- Rear half of the shell that covers a floor scrubber's head, where the column tube meets the handlebar.
- Datum: the shell's floor on the seam with the front half, centred; x across, p rearward, q up.
- Front half: seam at p 0, 130 wide and 155 high. Its screw posts end at (±40, q 30), p −30, and (±40, q 98), p −14, and take 3.9 x 13 thread-forming screws.
- Column tube: 40 across, comes up through the floor at the datum, tipped 8° rearward as it rises.
- Handlebar hub: passes out through both sides, q 114 to 144, back to p 100.
- Console on that hub: 70 wide, p 0.5 to 80, rises to q 155 and must show at the top.
- Fitted last, from behind, over the finished handlebar.
- Carries no load but knocks; splashes. 3,000 a year.

Since the shell goes on last from behind, every opening has to run out to the seam. The side windows for the hub and the top one for the console are slots open at the front, with at least 0.3 mm round their neighbours. The floor has half a round opening for the tube, inside a short collar.

PC-ABS at 2.5 mm takes knocks and moulds cleanly. The shell is 118 mm deep, which covers the hub with room to spare; its sides taper by 4°, and the rear edges are rounded by 15 mm.

The front's posts end ahead of the seam, so four hollow towers reach forward through it to meet them. The screws sink in from the rear, out of sight, and a driver has a straight way in.

The mould opens along p. The top leans by less than 1°, too little for core and cavity to shut on each other there, so a slide from above forms the console window.

The part in FreeCAD (millimetres):

```python
"""Head rear."""

import math
import FreeCAD as App
import Part
from FreeCAD import Vector

WALL = 2.5
DRAFT = 0.75
ROOT_R = 0.8
CLEAR = 4.3
WELL_BORE, WELL_WALL, SEAT = 8.6, 2.2, 2.5  # hollow screw towers and their floor
SPINE_D = 40
HEAD_TIP = 8
HEAD_X = 65
HEAD_H = 155
HEAD_REAR = 118
HEAD_TAPER = 4
COLLAR_D, COLLAR_H = 56, 4
HEAD_SCREWS = [(40, 30, -30), (40, 98, -14)]  # x, q, end of the boss
HANDLE_Q = 129
HUB_BOX, CONSOLE = (-16, 100, 15), (35, 0.5, 80, 26)
SIDES = (-1, 1)


def tan(a):
    return math.tan(math.radians(a))


def both(half):
    """The whole outline from its right half."""
    return [*half, *[(-p[0], *p[1:]) for p in reversed(half) if p[0]]]


def spot(axis, u, v, h):
    """A point at h along the axis; (u, v) are (y, z), (x, z) or (x, y)."""
    return Vector(*{"x": (h, u, v), "y": (u, h, v), "z": (u, v, h)}[axis])


def outline(corners, axis="z", h=0, inset=0):
    """A convex wire across the axis from corners (u, v) or (u, v, radius), moved inward by inset."""
    pts = [Vector(c[0], c[1], 0) for c in corners]
    hand = math.copysign(1, sum(a.cross(b).z for a, b in zip(pts, pts[1:] + pts[:1])))
    turns = []
    for k, c in enumerate(corners):
        a = (pts[k] - pts[k - 1]).normalize()
        b = (pts[(k + 1) % len(pts)] - pts[k]).normalize()
        p = pts[k] + Vector(-a.y - b.y, a.x + b.x, 0) * (hand * inset / (1 + a.dot(b)))
        arc = [p]
        if len(c) > 2:
            bend = math.acos(a.dot(b))
            r = c[2] - inset
            run = r * math.tan(bend / 2)
            arc = [p - a * run, p + (b - a).normalize() * (r / math.cos(bend / 2) - r), p + b * run]
        turns.append([spot(axis, q.x, q.y, h) for q in arc])
    edges = []
    for here, there in zip(turns, turns[1:] + turns[:1]):
        if len(here) == 3:
            edges.append(Part.Arc(*here).toShape())
        edges.append(Part.LineSegment(here[-1], there[0]).toShape())
    return Part.Wire(edges)


def pad(corners, a, b, axis="z", inset=0):
    """An outline extruded from a to b."""
    return Part.Face(outline(corners, axis, a, inset)).extrude(spot(axis, 0, 0, b - a))


def boss(x, z, d, a, b):
    """A round boss along y from a to b, d across at a; it widens toward b by the draft."""
    return Part.makeCone(d / 2, d / 2 + (b - a) * tan(DRAFT), b - a, Vector(x, a, z), Vector(0, 1, 0))


HEAD_CORNER = 20
HEAD_PLAN = both([(HEAD_X, 0, 28), (HEAD_X, HEAD_H, HEAD_CORNER)])


def neck_collar(inset):
    """The rear half of the collar round the spine."""
    r, foot = COLLAR_D / 2 - inset, inset - COLLAR_H
    profile = Part.Face(outline([(0, foot - 0.8), (r, foot), (r, 8), (0, 8)], "y"))
    return profile.revolve(Vector(0, 0, 0), Vector(0, 0, 1), 180)


def head_side(front, inset):
    """The side view of the head, from front to the rear, as a block right across it."""
    side = [(front, -16), (23, -16), (HEAD_REAR, 100, 60), (HEAD_REAR, 180), (front, 180)]
    return pad(side, -100, 100, "x", inset)


def faces_back(face):
    u0, u1, v0, v1 = face.ParameterRange
    return face.CenterOfMass.y > 1 and abs(face.normalAt((u0 + u1) / 2, (v0 + v1) / 2).y) > 0.3


def head_rear_form(inset=0):
    tail_x = HEAD_X - 150 * tan(HEAD_TAPER)
    tail = both([(tail_x, 2.6, 28), (tail_x, HEAD_H - 2.6, HEAD_CORNER)])
    form = Part.makeLoft([outline(HEAD_PLAN, "y", 0, inset), outline(tail, "y", 150, inset)], True, True)
    form = form.common(head_side(-10, inset))
    # round the rim of the back
    back = [e for f in form.Faces if faces_back(f) for e in f.Edges]
    rim = [e for e in back if sum(e.isSame(g) for g in back) == 1]
    form = form.makeFillet(15 - inset, rim)
    return form.fuse(neck_collar(inset)).removeSplitter()


def handlebar_way():
    """The window in the shell."""
    reach, h = HUB_BOX[1] + 0.4, HUB_BOX[2] + 0.3
    flare = (reach + 2) * tan(0.55)
    return pad([(-2, HANDLE_Q - h - flare), (reach, HANDLE_Q - h, 5), (reach, HANDLE_Q + h, 5), (-2, HANDLE_Q + h + flare)], -90, 90, "x")


def neck_way():
    tip = math.radians(HEAD_TIP)
    axis = Vector(0, math.sin(tip), math.cos(tip))
    return Part.makeCylinder((SPINE_D + 0.6) / 2, 16, axis * -10, axis)


def console_way(top=HEAD_H + 2):
    x, _, rear, _ = CONSOLE
    return pad([(-x - 1.2, -2), (x + 1.2, -2), (x + 0.3, rear + 0.3, 8), (-x - 0.3, rear + 0.3, 8)], HEAD_H - 8, top)


def is_root(edge):
    """Whether the edge is the foot of a tower or the inner corner of the collar."""
    if abs(edge.CenterOfMass.z - (WALL - COLLAR_H)) < 0.01 and edge.Length > COLLAR_D:
        return True
    if edge.BoundBox.YMin < 1:
        return False
    p = edge.valueAt((edge.FirstParameter + edge.LastParameter) / 2)
    for u, q, end in HEAD_SCREWS:
        r = WELL_BORE / 2 + WELL_WALL + (p.y - end) * tan(DRAFT)
        if abs(math.hypot(abs(p.x) - u, p.z - q) - r) < 0.01:
            return True
    return False


shell = head_rear_form().cut(head_rear_form(WALL))

# screw towers, ending inside the back wall
screws = [(s * u, q, end) for u, q, end in HEAD_SCREWS for s in SIDES]
inside = head_side(-40, WALL - 0.5)
towers = [boss(x, q, WELL_BORE + 2 * WELL_WALL, end, 150).common(inside) for x, q, end in screws]
shell = shell.fuse(towers)
shell = shell.makeFillet(ROOT_R, [e for e in shell.Edges if is_root(e)])

# the screw leaves at the seat
for x, q, end in screws:
    shell = shell.cut(boss(x, q, WELL_BORE, end + SEAT, 150))
    shell = shell.cut(Part.makeCylinder(CLEAR / 2, SEAT, Vector(x, end, q), Vector(0, 1, 0)))

shell = shell.cut(handlebar_way())
shell = shell.cut(neck_way())
shell = shell.cut(console_way())

result = shell
Part.show(result)
```
